- Carries the linear rail that guides a pack pusher along the front of a table.
- Datum: the front faces of two table legs, 60 mm square S235 tubes, 1,270 mm apart between centres and welded into the frame.
- Rail: size 25, 1,660 mm long, fixed with M6 screws every 60 mm, the first 20 mm from its end. It starts 175 mm outside the left leg's centre.
- The rail's blocks stand 40 mm high. Their mounting face must lie 140 mm in front of the datum, level with the driver of the pusher's air cylinder.
- Load: 640 N·m about a vertical axis, from two blocks 240 mm apart, anywhere along the rail.
- Indoor. Needed: 20 a year.

Depth follows from the stack: 140 mm to the mounting face less 40 mm for the blocks leaves 100 mm. A standard 100 x 60 mm hollow section laid flat, 100 mm deep and 60 mm high, fills this without packing pieces.

Strength is ample. Even if the whole 640 N·m bends the beam, its 41,000 mm³ sees about 16 MPa. The wall is 6 mm for another reason: it gives each M6 screw a thread one diameter long, so no nuts are needed inside a closed tube.

The beam is S235, sawn to the rail's 1,660 mm. It has 28 tapped holes, 60 mm apart, in its front face only. They are tapped after the beam is welded to the legs, in line with the cylinder, so that weld distortion does not tilt the row of holes. Tapping does not true the face itself, and the rail would follow its bow and twist. The rail is therefore shimmed straight and free of twist, parallel to the cylinder, before its screws are tightened. Shims can carry the blocks' mounting face a little past 140 mm; the driver is then packed out level with it. The beam is painted with the table, before the rail goes on.

The part in CadQuery (millimetres):

```python
"""Pusher rail beam. Origin in its middle, front toward -y: the legs' front faces lie at y = 50, the left leg's centre at x = -655."""

import cadquery as cq

WAY_BEAM = (100, 60, 6)
WAY_L = 1660
WAY_SCREWS = range(-810, 811, 60)


def box_section(w, h, wall, length):
    """EN 10219 hollow section; its corner radius is two walls."""
    bore = cq.Workplane().box(length, w - 2 * wall, h - 2 * wall).edges("|X").fillet(wall)
    return cq.Workplane().box(length, w, h).edges("|X").fillet(2 * wall).cut(bore)


def make_way_beam():
    screws = (
        cq.Workplane("XZ")
        .pushPoints([(x, 0) for x in WAY_SCREWS])
        .circle(6 / 2)
        .extrude(WAY_BEAM[0] / 2)
    )
    return box_section(*WAY_BEAM, WAY_L).cut(screws)


result = make_way_beam()
```
